- Holds the drive pulley of a belt-driven axis and carries the gearbox's adapter bell. 200 a year.
- Datum: pulley axis and belt's middle plane.
- Two bearings, 47 mm outside and 9 wide, inner faces 18 from the middle plane. Outside each lie 0.5 of shims, to take up the end play, and a circlip 1.75 thick. Pulley and bearings go in together from the side.
- Belt 25 wide, 43.3 across its back on the pulley; flanges 45 across, out to 15 from the middle plane.
- End plate: flat, 41 from the axis. Four M6 screws at ±23 across and ±15 in height reach 12.3 in; two 4 mm dowels at ±21, 25 below the axis, reach 7 in. Its belt opening is 32 x 46.
- Bell on one side, cover on the other: faces 39 from the middle plane, 50 mm spigot, four M6 on a 65 circle.
- Loads: 2,400 N toward the plate, 18 Nm at the bell.
- Room: 30 below the axis, 38 above, 50 away from the plate.
- Dust, oil mist.

The bearings must be in line and the pulley must enter with both already on it, so one bore of 47 H7 runs right through. Circlip grooves near both ends hold the bearings. The bore opens into a 50 mm recess, 4 deep, on each side for bell or cover.

It is milled from a 6061-T6 block, 78 x 72 x 58 mm, and anodised black. At 200 a year a casting would still need every one of these faces machined.

The height of 58 leaves 5.5 mm of wall over the bore and 4 mm over the recesses. Pressure at a bearing seat is only 1,200 / (47 x 9) = 2.8 MPa. A belt pocket of 32 x 46 matches the plate's opening and runs 37 deep, until its top and bottom run out into the bore.

The M6 threads toward the plate are 14 deep for the 12.3 mm that the screws reach. The dowel holes are 7.5 deep, so the pins don't bottom. Belt pull closes the joint with the plate.

The model, in CadQuery:

```python
"""Pulley housing. The pulley's axis is x; the open face looks toward +y."""

import cadquery as cq

PITCH = {2.5: 0.45, 3: 0.5, 4: 0.7, 5: 0.8, 6: 1.0}
BREAK, LEAD_IN = 0.5, 0.3  # chamfers at the mouths of bore and recesses, and of small seats
DOWEL_X = 21
DOWEL_Z = 5
DOWEL_D = 4
DOWEL_DEEP = 7.5
SLIP = 0.03
WINDOW_W, WINDOW_H, WINDOW_R, POCKET_DEEP = 32, 46, 5.5, 37
HOUSING_SCREW_X, HOUSING_SCREW_DZ, HOUSING_THREAD = 23, 15, 14
HOUSING_L, HOUSING_W, HOUSING_H, HOUSING_EDGE = 72, 78, 58, 1
AXIS_Z, AXIS_TO_PLATE = 30, 41
PILOT_D, PILOT_DEEP, MOTOR_SQUARE, MOTOR_THREAD = 50, 4, 46, 12  # motor face: pilot 50 H7, M6 on PCD 65
BEARING_D = 47
BEARING_W = 9
BEARING_X = 18
BEARING_SEAT_D = BEARING_D + 0.01
SHIM_T = 0.5
CLIP_T, CLIP_GROOVE_D, CLIP_GROOVE_W = 1.75, 49.5, 1.85  # DIN 472, 47
CLIP_X = BEARING_X + BEARING_W + SHIM_T
SIDES = (-1, 1)


def tapped(places, d, depth):
    """A blind thread, drilled three pitches deeper."""
    return places.cboreHole(d - PITCH[d], d, depth, depth + 3 * PITCH[d])


def fitted(places, d, depth, lead=LEAD_IN):
    """A reamed or bored seat with its lead-in."""
    return places.cskHole(d, d + 2 * lead, 90, depth)


HOUSING_SCREWS = [(s * HOUSING_SCREW_X, t * HOUSING_SCREW_DZ) for s in SIDES for t in SIDES]

housing = (
    cq.Workplane("XY")
    .box(HOUSING_W, HOUSING_L, HOUSING_H)
    .translate((0, AXIS_TO_PLATE - HOUSING_L / 2, 0))
    .edges("|X").chamfer(HOUSING_EDGE)
    .faces("<X or >X").edges().chamfer(HOUSING_EDGE)
)

bore = (
    cq.Workplane("XZ")
    .polyline([
        (0, 0),
        (0, BEARING_SEAT_D / 2),
        (CLIP_X + CLIP_T - CLIP_GROOVE_W, BEARING_SEAT_D / 2),
        (CLIP_X + CLIP_T - CLIP_GROOVE_W, CLIP_GROOVE_D / 2),
        (CLIP_X + CLIP_T, CLIP_GROOVE_D / 2),
        (CLIP_X + CLIP_T, BEARING_SEAT_D / 2),
        (HOUSING_W / 2 - PILOT_DEEP - BREAK, BEARING_SEAT_D / 2),
        (HOUSING_W / 2 - PILOT_DEEP, BEARING_D / 2 + BREAK),
        (HOUSING_W / 2 - PILOT_DEEP, PILOT_D / 2),
        (HOUSING_W / 2 - BREAK, PILOT_D / 2),
        (HOUSING_W / 2, PILOT_D / 2 + BREAK),
        (HOUSING_W / 2, 0),
    ])
    .close()
    .revolve(360, (0, 0, 0), (1, 0, 0))
)
housing = housing.cut(bore).cut(bore.mirror("YZ"))

for side in ("<X", ">X"):
    motor_face = housing.faces(side).workplane(origin=(0, 0, 0))
    housing = tapped(motor_face.rarray(MOTOR_SQUARE, MOTOR_SQUARE, 2, 2), 6, MOTOR_THREAD)

# belt pocket
window = cq.Sketch().rect(WINDOW_W, WINDOW_H).vertices().fillet(WINDOW_R)
housing = (
    housing.faces(">Y").workplane(origin=(0, 0, 0))
    .placeSketch(window)
    .cutBlind(-POCKET_DEEP)
)

open_face = housing.faces(">Y").workplane(origin=(0, 0, 0))
housing = tapped(open_face.pushPoints(HOUSING_SCREWS), 6, HOUSING_THREAD)

open_face = housing.faces(">Y").workplane(origin=(0, 0, 0))
housing = fitted(
    open_face.pushPoints([(s * DOWEL_X, DOWEL_Z - AXIS_Z) for s in SIDES]),
    DOWEL_D + SLIP,
    DOWEL_DEEP,
)

result = housing
```
